- Function: a cross pin through the back of a vacuum valve's gate. A swing link on each end ties the gate to its carriage.
- All positions count from the gate's middle plane, to either side.
- Gate: two stainless ribs, 10.8 to 16.8 mm out. One has a 4.48 mm hole, the other 4.51 mm. The pin must stay fixed in the gate.
- Links: stainless, 3 mm thick, 17 to 20 mm out, with 4.00 mm eyes. They are fitted after the pin and swing through about 39° and back, for 50,000 cycles.
- Carriage cheeks stand 20.2 mm out, beside the links, once the gate is hung.
- Spring: on one of a valve's two pins, a hook of 1 mm wire pulls at the middle with up to 30 N and must not wander.
- Load: 325 N across each end, from 1,300 N on the shut gate.
- Surroundings: 1e-10 mbar, baked at 200 °C, no lubricant.
- Quantity: 1,000 a year.

The carriage's cheeks already keep the links from sliding off, so this pin needs neither heads nor clips. It is 39.8 mm long and ends 0.3 mm short of each cheek.

The 4.5 mm shank slips through the 4.51 mm hole and presses into the 4.48 mm one, so only one rib has to be forced. Beyond the ribs it steps down to 3.95 mm journals for the links. The step is a short taper, which also leads the pin into its holes. At the middle a waist 2 mm wide and 4 mm in diameter keeps the spring's hook in place. Both halves are alike, so the pin can go in either end first.

A link's load acts 1.7 mm outside the rib. In the journal that makes 325 x 1.7/6.05 = 91 MPa, which 304 bears.

The pin is turned from cold-drawn 304 bar and ground. It gets 3 µm of silver, since the stainless links would gall on it without grease.

The part in OpenSCAD (millimetres):

```openscad
// Gate pin.

$fn = 96;

EDGE = 0.5;
PLAY = 0.05;
PIN = 4;
GATE_PIN_D = 4.5;
GATE_PIN_L = 39.8;
HOOK_W = 2;
RIB_OUT = 16.8;
END_CHAMFER = 0.2;

function both_ends(half) = concat(
    [for (i = [len(half) - 1 : -1 : 0]) [half[i][0], -half[i][1]]],
    half
);

// A turned half section as [radius, height].
GATE_PIN_SECTION = both_ends([
    [PIN / 2, HOOK_W / 2],
    [GATE_PIN_D / 2, HOOK_W / 2],
    [GATE_PIN_D / 2, RIB_OUT - EDGE],
    [(PIN - PLAY) / 2, RIB_OUT],
    [(PIN - PLAY) / 2, GATE_PIN_L / 2 - END_CHAMFER],
    [(PIN - PLAY) / 2 - END_CHAMFER, GATE_PIN_L / 2],
    [0, GATE_PIN_L / 2]
]);

rotate_extrude()
    polygon(GATE_PIN_SECTION);
```
